- Carries a bag former's thin funnel and tube from a base plate behind them.
- Datum: dose axis and the base plate's top face.
- Base plate: extends 64 to 135 behind the axis. Keep clear of M6 holes 30 each side at 76 behind, and of 16 mm washers 35 each side, 104 to 114 behind.
- The funnel has two 3 mm bands to weld to. Their back faces run from 66 behind at 90 up to 70 behind at 102 up, and from 97 behind at 187 up to 103 behind at 207 up. The skin between them is 1.2 and must not be welded to.
- Film covers the funnel except for a strip at the back, 95 wide at the lower band.
- Load: 150 N in any direction on the axis, 329 below the datum.
- Must rinse clean.
- 500 a year.

The bare strip limits the width. At 44 the arm leaves about 25 to the film on each side, and 5 to the washers on the plate.

It is a channel of 3 mm stainless 304, matching the bands, laser cut with both cheeks and bent twice at inside radius 4. It opens toward the funnel and at the top, so water runs through. The cheeks reach forward as horns that touch only the two bands; between them they are cut back 10 beyond the bands' faces, to spare the skin and let a cloth in.

Sideways bending at the foot is mild: 150 × 329 = 49,400 N mm on about 5,600 mm³ gives about 9 MPa. Twist matters more, because the load acts on the axis, about 100 in front of the arm, and an open channel is soft in torsion. I estimate 136 MPa beside the arm's lower weld, to be tested. A closed box would be stiffer but would trap water.

The part in OpenSCAD (millimetres):

```openscad
// Arm. Open toward the funnel and at the top, so that it can be rinsed through.

$fn = 96;

BAND = 3;
SHEET = 3;
STRAP = 4;
PLATE = 6;
WAIST = [100, 36, 36, 19, 33];  // front corners no tighter than the brake can step them
UPPER = [178, 40, 100, 68, 62];  // the front stays upright and the back leans out
TUBE_HEIGHT = 332;
FUNNEL_HEIGHT = 205;
SHOULDER_Z = TUBE_HEIGHT + FUNNEL_HEIGHT;
LOWER_BAND = [420, 432];
UPPER_BAND = [SHOULDER_Z - 20, SHOULDER_Z];
COLLAR_Z = 310;
COLLAR_HEIGHT = 15;
SEAT_Z = COLLAR_Z + COLLAR_HEIGHT - STRAP / 2;  // the base plate's underside
ARM_WIDTH = 44;
ARM_YS = [76, 122];
ARM_RADIUS = 4;
ARM_RELIEF = 10;  // beyond the bands' outer faces, for cleaning
eps = 0.01;

// The funnel's section at height z above the outlet.
function funnel_size(z) = WAIST + (UPPER - WAIST) * (z - TUBE_HEIGHT) / FUNNEL_HEIGHT;

function unit(v) = v / norm(v);

// The arc of radius r that rounds a corner between its two neighbours.
function fillet(before, corner, after, r, steps = 16) =
    let (
        u = unit(before - corner),
        v = unit(after - corner),
        reach = r * norm(u + v) / norm(u - v),
        centre = corner + (u + v) * 2 * r / (norm(u + v) * norm(u - v)),
        first = corner + u * reach - centre,
        last = corner + v * reach - centre,
        start = atan2(first.y, first.x),
        sweep = atan2(cross(first, last), first * last)
    )
    [for (i = [0:steps]) let (a = start + sweep * i / steps) centre + r * [cos(a), sin(a)]];

// The arm from the side, in y and z: a horn on each band, a relief between them, and a top that slopes to the back.
module arm_cheek() {
    foot = SEAT_Z + PLATE;
    back = ARM_YS[1];
    along = unit([UPPER[2] - WAIST[2], FUNNEL_HEIGHT]);
    out = [along.y, -along.x];
    low = [funnel_size(LOWER_BAND[0])[2], LOWER_BAND[0]] + out * BAND;
    low_top = [funnel_size(LOWER_BAND[1])[2], LOWER_BAND[1]] + out * BAND;
    high = [funnel_size(UPPER_BAND[0])[2], UPPER_BAND[0]] + out * BAND;
    high_top = [funnel_size(UPPER_BAND[1])[2], UPPER_BAND[1]] + out * BAND;
    reliefs = [
        low + (out - along) * ARM_RELIEF,
        low_top + (out + along) * ARM_RELIEF,
        high + (out - along) * ARM_RELIEF
    ];
    shoulder_point = high_top + out * (back - ARM_RADIUS - SHEET - high_top.x) / out.x;
    front_foot = [ARM_YS[0], foot];

    translate([0, -foot])
        polygon([
            [back + eps, foot],
            [back + eps, shoulder_point.y],
            shoulder_point,
            high_top,
            high,
            each fillet(high, reliefs[2], reliefs[1], ARM_RELIEF),
            each fillet(reliefs[2], reliefs[1], low_top, ARM_RELIEF),
            low_top,
            low,
            each fillet(low, reliefs[0], front_foot, ARM_RELIEF),
            front_foot
        ]);
}

module rounded_rectangle(width, height, r) {
    offset(r = r)
        square([width - 2 * r, height - 2 * r], center = true);
}

module arm_section(inset) {
    rounded_rectangle(ARM_WIDTH - 2 * inset, 2 * (ARM_YS[1] - inset), ARM_RADIUS + SHEET - inset);
}

module arm() {
    intersection() {
        linear_extrude(height = 2 * FUNNEL_HEIGHT)
            difference() {
                arm_section(0);
                arm_section(SHEET);
            }
        rotate([90, 0, 90])
            linear_extrude(height = 2 * ARM_WIDTH, center = true)
                arm_cheek();
    }
}

arm();
```
